A motor starter is reset by a push rod through its cover. The pad on the rod's inner end passes the push to a bar that lies off to one side.

Datum: rod axis and rod end, with distances inward from the end.

- Rod: M8 × 1.25, threaded for 24 mm back from its end. A 4 mm lock nut shares this thread.
- Bar: its flat top lies 9 mm beyond the rod end at rest. The strip is 8.4 mm wide, its near edge 18.8 mm from the axis and its far edge 27.2 mm. It starts level with the axis and runs to one side only.
- Gap between pad and bar: 2 mm, adjustable by 2 mm either way. It must be locked at 3.5 mm or less: the rod and its button can travel 7.5 mm, and the bar needs 4 mm.
- The rod may turn, so the pad must work at any angle.
- Stroke 6 mm; load on the bar 10 N.
- With the rod pressed, other parts lie 1.8 mm beyond the bar's contact plane. Nothing stands within 40 mm of the axis beside the pad.
- Dry, inside an electrical box.
- 4,000 a year.

Because the rod can turn, the pad is a round disc. Its 60 mm diameter reaches 30 mm from the axis, past the bar's far edge at 27.2 mm. The working face is flat, since other parts lie only 1.8 mm beyond it when pressed.

The disc is 3 mm thick. From the edge of the 16 mm hub the load's lever is at most 22 mm, at the rim: 10 N × 22 mm = 220 N·mm on a section 58 mm wide, under 3 MPa. Three crossed ribs, 2 mm wide and 5 mm high, back it.

The hub stands 22 mm above the face, with a blind M8 thread from its top. With the gap set to 2 mm the rod engages 15 mm of it and leaves 4 mm free beyond its end for adjustment. The lock nut then seats on the hub.

Glass-filled, flame-retardant PBT is stiff and insulates the rod from the relay. It is injection moulded on an unscrewing core, which forms the thread in the same shot.

The part in CadQuery (millimetres):

```python
"""Reset pad.

The origin is on the rod's axis, in the working face that meets the bar. z points back up the rod,
against the brief's inward distances; with the gap at 2 mm the rod's end lies at z = 7.
"""

import cadquery as cq

DRAFT = 1
ROD_D = 8
PAD_D, PAD_HUB = 60, 22  # the gap to the bar is set to a gauge and locked: at most 3.5, as the button can travel 7.5 and the bar needs 4

pad = cq.Workplane("XY").circle(PAD_D / 2).extrude(3, taper=DRAFT)
hub = cq.Workplane("XY", origin=(0, 0, 3)).circle(ROD_D).extrude(PAD_HUB - 3, taper=DRAFT)
rib = cq.Workplane("XY", origin=(0, 0, 3)).rect(PAD_D - 4, 2).extrude(8 - 3, taper=DRAFT)

part = pad.union(hub)
for a in (0, 60, 120):
    part = part.union(rib.rotate((0, 0, 0), (0, 0, 1), a))

bore = cq.Workplane("XY", origin=(0, 0, 3)).circle(ROD_D / 2).extrude(PAD_HUB - 3)
result = part.cut(bore)
```
